The front of a two-wheeled toy rover needs a third point on the floor. This part provides it, under the front motor cube, and lets the nose slide any way as the rover turns.

Datum: the cube's underside, at the centre of its socket.

- Floor: 13.5 mm below. The cube leans 2° nose down.
- Socket: a cross of 9.2 mm span and 2.1 mm arms, 3 mm deep, narrowing to 8.8 mm span from 1.9 mm down.
- A light slit in the underside, 9.6 mm from the centre, stays uncovered.
- Load: up to 1.5 N downward, with sideways friction from tables and hard floors at 0.11 m/s.
- It must not scratch furniture or catch on small joints in the floor.
- Fitted and removed by a child's hand.
- 20,000 a year.

A post with a domed foot slides equally well in every direction and does not mind the 2° lean. The foot has a radius of 5 mm, so it rides over small joints in the floor. ABS is smooth and soft enough for furniture. It will wear slowly, and the piece is cheap to replace.

The post is 10 mm thick, and a 16 mm disc at its top bears on the cube. With a friction of 0.4, 0.6 N at 13.5 mm tips the skid with 8 mN·m; over the disc's 8 mm radius that is 1 N of pull on the peg. The disc also ends 1.6 mm before the light slit.

The peg is a hollow cross of four fingers in a 1.5 mm well. The socket's narrow part bends each finger by 0.1 mm, which holds it yet lets a child pull it out.

A solid 10 mm post would sink as it cools in the mould. A core pin through the middle of the peg hollows it to within 3 mm of the floor.

CAD program (CadQuery, mm):

```python
"""Skid."""

from math import cos, radians, sin, tan
import cadquery as cq

DRAFT = 0.6  # degrees, on the long faces along a mould's pull
SLIP = 0.1  # clearance of a peg's flanks
PLAY = 0.2  # clearance of the peg's span in the socket's mouth
LEAD = 0.3  # lead-in chamfers
CROSS, CROSS_W = 9.2, 2.1
PEG_L = 2.8
GRIP_AT = 1.9
PEG_BORE = 4
WELL_D = 11.2
WELL = 1.5
SKID_D, SKID_L = 10, 13.5
SKID_DISC_D, SKID_DISC_T, SKID_BLEND = 16, 3, 0.8
SLOPE = tan(radians(DRAFT))


def cross(span, width):
    a, b = span / 2, width / 2
    return [(a, -b), (a, b), (b, b), (b, a), (-b, a), (-b, b),
            (-a, b), (-a, -b), (-b, -b), (-b, -a), (b, -a), (b, -b)]


def cross_peg(length, span, width, lead=LEAD):
    """A cross that stands on z = 0, with a lead-in at its tip."""
    less = (length - lead) * SLOPE
    return (
        cq.Workplane("XY")
        .polyline(cross(span, width)).close()
        .workplane(offset=length - lead)
        .polyline(cross(span - 2 * less, width - 2 * less)).close()
        .workplane(offset=lead)
        .polyline(cross(span - 2 * lead, width - 2 * lead)).close()
        .loft(ruled=True)
    )


def peg_well():
    """The room round the fingers of a peg, under z = 0."""
    return cq.Workplane(obj=cq.Solid.makeCone(
        WELL_D / 2 - WELL * SLOPE, WELL_D / 2, WELL, pnt=cq.Vector(0, 0, -WELL)))


def sprung_peg():
    """A cross with a hollow centre: four fingers that rise from the floor of their well to PEG_L above z = 0."""
    taper = 2 * (WELL + GRIP_AT) * SLOPE
    bore = cq.Solid.makeCone(PEG_BORE / 2, PEG_BORE / 2 + (WELL + PEG_L) * SLOPE, WELL + PEG_L)
    return (
        cross_peg(WELL + PEG_L, CROSS - PLAY + taper, CROSS_W - SLIP + taper)
        .cut(cq.Workplane(obj=bore))
        .translate((0, 0, -WELL))
    )


def make_skid():
    """z = 0 is the cube's underside. The post is cored through the middle of its peg."""
    post = SKID_L - SKID_D / 2
    body = (
        cq.Workplane("XZ")
        .moveTo(0, -post - SKID_D / 2)
        .lineTo(0, 0)
        .lineTo(SKID_DISC_D / 2, 0)
        .lineTo(SKID_DISC_D / 2, -SKID_DISC_T)
        .lineTo(SKID_D / 2 + post * SLOPE, -SKID_DISC_T)
        .lineTo(SKID_D / 2, -post)
        .threePointArc((SKID_D / 2 * cos(radians(45)), -post - SKID_D / 2 * sin(radians(45))),
                       (0, -post - SKID_D / 2))
        .close()
        .revolve(360, (0, 0), (0, 1))
        .edges(cq.selectors.RadiusNthSelector(1))  # where the post meets the disc
        .fillet(SKID_BLEND)
    )
    depth = post + PEG_BORE / 2 - WELL
    core = cq.Solid.makeCone(
        PEG_BORE / 2 - LEAD, PEG_BORE / 2 - LEAD - depth * SLOPE, depth,
        pnt=cq.Vector(0, 0, -WELL), dir=cq.Vector(0, 0, -1))
    return body.cut(peg_well()).union(sprung_peg()).cut(cq.Workplane(obj=core))


result = make_skid()
```
